The last pinion of a toy excavator's slew drive walks round a fixed gear and takes the deck with it. z = 0 is the floor of the pocket in which it turns.

- Fixed gear: 49 teeth, module 1, 20°, -0.25 shift, 29.5 mm away, z 0.3 to 3.5. A flange over its teeth, z 3.5 to 4.5, comes within 4.1 mm of the pinion's axis. Deck float can bring gear and flange 0.3 mm lower.
- Pocket radius: 6.8 mm.
- Shaft: steel, 2 mm up to z 1.6, then 3 mm and knurled; it can rise 0.2 mm. The pinion goes on from below with a hand press.
- Gearbox underside: z 11.
- Ratio 4.9:1, about 23 rpm. Worst tooth load 35 N, when the deck is forced by hand.
- Greased; some dust.
- 50,000 a year.

A forced deck sets the tooth size. Ten teeth of module 1 and 2.7 mm face carry 35 N at 35 / (2.7 × 1 × 0.2) = 65 MPa if one tooth takes it all at its tip, and acetal yields at about that. There the next tooth should share the load. Where one tooth bears it alone, it acts 1.3 mm above the root, which is 1.4 mm thick: 6 × 35 × 1.3 / (2.7 × 1.4²) = 52 MPa. Acetal stands that for a moment, but there is little to spare. The teeth end at z 3.1, which leaves 0.1 mm below the flange when the deck floats up; if the shaft has risen too, the flange pushes it back.

So short a gear would grip its shaft poorly. A neck of about 6 mm diameter therefore rises past the flange, with 1.1 mm to spare, and ends 0.4 mm under the gearbox. Inside, 5 mm of the bore is 2.96 mm wide and pressed on the knurl. Above that it opens to 3.05 mm, so the pinion slides on straight before it grips.

A 1.2 mm floor with a 2.15 mm hole lets the thin shaft end through and stops on the shoulder, which sets the height. The piece is injection moulded, with its gate in a dimple in the lower face.

The part in build123d (millimetres):

```python
"""Slew pinion. Pressed home on the shaft's lower shoulder while the case is open and an anvil backs the shaft.
Here z = 0 is its lower face, 0.4 above the pocket's floor; PINION_FLOOR counts from there too, WELL_FLOOR and the other named heights from the ground."""

import math
from build123d import *

DRAFT, PIN_DRAFT = 0.8, 0.6  # walls and bosses; ribs and core pins
LEAN, PIN_LEAN = (math.tan(math.radians(a)) for a in (DRAFT, PIN_DRAFT))
LEAD_IN = 0.3
DIMPLE_D = 2
DIMPLE_DEPTH = 0.3
JOURNAL_TOP = 63.3
MODULE, PRESSURE, SHIFT, BACKLASH = 0.5, 20, 0.25, 0.05
DEEPER = 0.1  # on the wheels' tips and the pinions' roots, so that a pair stays in contact across its bores' play
PIN_D = 2
RUNNING = 0.15
PRESS = 0.04  # each such seat is on a fine straight knurl, and is pressed home to a collar, a shoulder or its bore's floor
AXLE_D = 3
END_PLAY = 0.2
PIN_BORE = PIN_D + RUNNING


def polar(r, angle, about=(0, 0)):
    return about[0] + r * math.cos(math.radians(angle)), about[1] + r * math.sin(math.radians(angle))


RING_MODULE = 1
RING_TEETH_TOP = 66.5
WELL_FLOOR = JOURNAL_TOP - 0.3
SMALL_TEETH = 10
BOX_BOTTOM = 74
PINION_GATE = (2.6, 0)
PINION_Z = WELL_FLOOR + 0.4
PINION_FLOOR = 1.2
PINION_GRIP = 5
PINION_TOP = BOX_BOTTOM - 0.4
CUT = Mode.SUBTRACT


def discs(d, *places):
    with BuildSketch() as sketch:
        with Locations(*(places or [(0, 0)])):
            Circle(d / 2)
    return sketch.sketch


def drawn(sketch, z0, z1, draft=DRAFT):
    """The sketch from z0 to z1, narrowing on its way by the draft."""
    solids = []
    for face in sketch.faces():
        if draft:
            far = face.outer_wire().offset_2d(-abs(z1 - z0) * math.tan(math.radians(draft)), kind=Kind.INTERSECTION)
            solids.append(Solid.make_loft([Pos(0, 0, z0) * face.outer_wire(), Pos(0, 0, z1) * far], ruled=True))
        else:
            solids.append(Solid.extrude(Pos(0, 0, z0) * face, (0, 0, z1 - z0)))
    return solids


def turned(*profile, at=(0, 0)):
    """A profile of (radius, z) revolved about Z."""
    return Pos(*at) * Solid.revolve(Face(Wire.make_polygon([(r, 0, z) for r, z in profile])), 360, Axis.Z)


def boss(at, d, root, tip):
    """A round boss, d across at its tip."""
    return turned((0, root), (d / 2 + LEAN * abs(tip - root), root), (d / 2, tip), (0, tip), at=at)


def hole(at, d, mouth, end, lean=PIN_LEAN, lead=LEAD_IN):
    """A cored hole, d across at its end, with a lead-in at its mouth."""
    r, way = d / 2, math.copysign(1, end - mouth)
    wide = r + lean * abs(end - mouth)
    return turned((0, mouth), (wide + lead, mouth), (wide, mouth + way * lead), (r, end), (0, end), at=at)


def bore(d, mouth, end, lead=LEAD_IN):
    """A gear's bore, without draft."""
    return hole((0, 0), d, mouth, end, 0, lead)


def dimple(at, face, way):
    """The hollow for a gate's stub; way is 1 if it goes up from the face."""
    floor = face + way * DIMPLE_DEPTH
    return turned((0, face), (DIMPLE_D / 2, face), (DIMPLE_D / 2 - DIMPLE_DEPTH, floor), (0, floor), at=at)


def tooth_angle(r, teeth, shift, module=MODULE, backlash=BACKLASH):
    """Half the angle that an involute tooth takes at radius r, in radians."""
    pressure = math.radians(PRESSURE)
    there = math.acos(min(module * teeth / 2 * math.cos(pressure) / r, 1))
    return (math.pi / 2 + 2 * shift * math.tan(pressure) - backlash / module) / teeth + math.tan(pressure) - pressure - math.tan(there) + there


def gear(teeth, shift, module=MODULE, backlash=BACKLASH):
    """An involute gear's outline, with a tooth on +X."""
    pitch = module * teeth / 2
    root, tip = pitch + module * (shift - 1.2) - DEEPER * (shift > 0), pitch + module * (shift + 0.9) + DEEPER * (shift < 0)
    base = pitch * math.cos(math.radians(PRESSURE))
    start = base if base > root + 0.2 * module else root
    radii = (start, 0.6 * start + 0.4 * tip, tip)

    def point(r, side, tooth):
        return polar(r, 360 * tooth / teeth + side * math.degrees(tooth_angle(r, teeth, shift, module, backlash)))

    edges = []
    for k in range(teeth):
        rising, falling = [point(r, -1, k) for r in radii], [point(r, 1, k) for r in radii[::-1]]
        gap = [falling[-1], *([point(root, 1, k), point(root, -1, k + 1)] if start > root else []), point(start, -1, k + 1)]
        edges += [Edge.make_three_point_arc(*rising), Edge.make_line(rising[-1], falling[0]), Edge.make_three_point_arc(*falling), *(Edge.make_line(a, b) for a, b in zip(gap, gap[1:]))]
    return Face(Wire(edges))


face, top, grip = RING_TEETH_TOP - 2 * END_PLAY - PINION_Z, PINION_TOP - PINION_Z, PINION_FLOOR + PINION_GRIP
with BuildPart() as pinion:
    extrude(gear(SMALL_TEETH, SHIFT, RING_MODULE, 0.1), face)
    add(boss((0, 0), 5.8, face, top))
    add([hole((0, 0), AXLE_D + 0.05, top, grip), bore(AXLE_D - PRESS, grip + PRESS, PINION_FLOOR, PRESS), dimple(PINION_GATE, 0, 1)] + drawn(discs(PIN_BORE), 0, PINION_FLOOR, 0), mode=CUT)

result = pinion.part
```
